A 45 mm motor that spins a centrifuge rotor at 4000 rpm has to stand on three rubber mounts, and this part joins them. Take the shaft axis as datum. The motor's rear face has a bearing boss 13.8 mm across and 3 mm high, and two M4 threads at x ±15 mm. The mounts are 10 mm across with M4 threads, at 64 mm radius and 90°, 210° and 330°. An M4 earth terminal must be reachable beside the motor. Tubes that differ by 1 g give a turning side force of 12 N, about 53 mm above this part. Indoor air; 20,000 a year.

The side force tilts the motor with 12 × 53 = 640 N mm. The hardest-pressed mount takes 2 × 640 / (3 × 64) = 6.7 N, which bends its arm, 41 mm away at the motor's edge, to about 10 MPa for a section 18 mm wide and 3 mm thick. That is low for 5052 aluminium, so the 3 mm serves stiffness. The metal also carries the earth and takes heat from the motor. The plate is flat: a 48 mm disc under the motor with three arms, and 8 mm radii where they meet. It is stamped with its outline and all holes in one stroke, so the motor lies true to the mounts. The 14 mm centre hole locates the bearing boss, which ends flush with the far side. Screw holes are 4.5 mm. The earth hole sits on one arm, 38 mm out, clear of the can.

The part in build123d (millimetres):

```python
"""Bracket."""

from math import cos, radians, sin
from build123d import *

def polar(r, angle):
    return r * cos(radians(angle)), r * sin(radians(angle))


MOTOR_D = 45
MOTOR_HOLES = 30
BRACKET_T, ARM_W, MOUNT_R, EARTH = 3, 18, 64, (0, 38)
MOUNTS = [polar(MOUNT_R, angle) for angle in (90, 210, 330)]
MOTOR_SCREWS = [(-MOTOR_HOLES / 2, 0), (MOTOR_HOLES / 2, 0)]
MOTOR_BOSS = 14
BRACKET_HOLES = [((0, 0), MOTOR_BOSS), *[(p, 4.5) for p in (*MOUNTS, *MOTOR_SCREWS, EARTH)]]


def bracket_outline():
    with BuildSketch() as plate:
        Circle(MOTOR_D / 2 + 1.5)
        for x, y in MOUNTS:
            SlotCenterPoint((x / 2, y / 2), (x, y), ARM_W)
        fillet(plate.vertices().filter_by(lambda v: Vector(v).length < MOTOR_D), 8)
    return plate.sketch


with BuildPart() as bracket:
    with BuildSketch():
        add(bracket_outline())
        for at, d in BRACKET_HOLES:
            with Locations(at):
                Circle(d / 2, mode=Mode.SUBTRACT)
    extrude(amount=BRACKET_T)

result = bracket.part
```
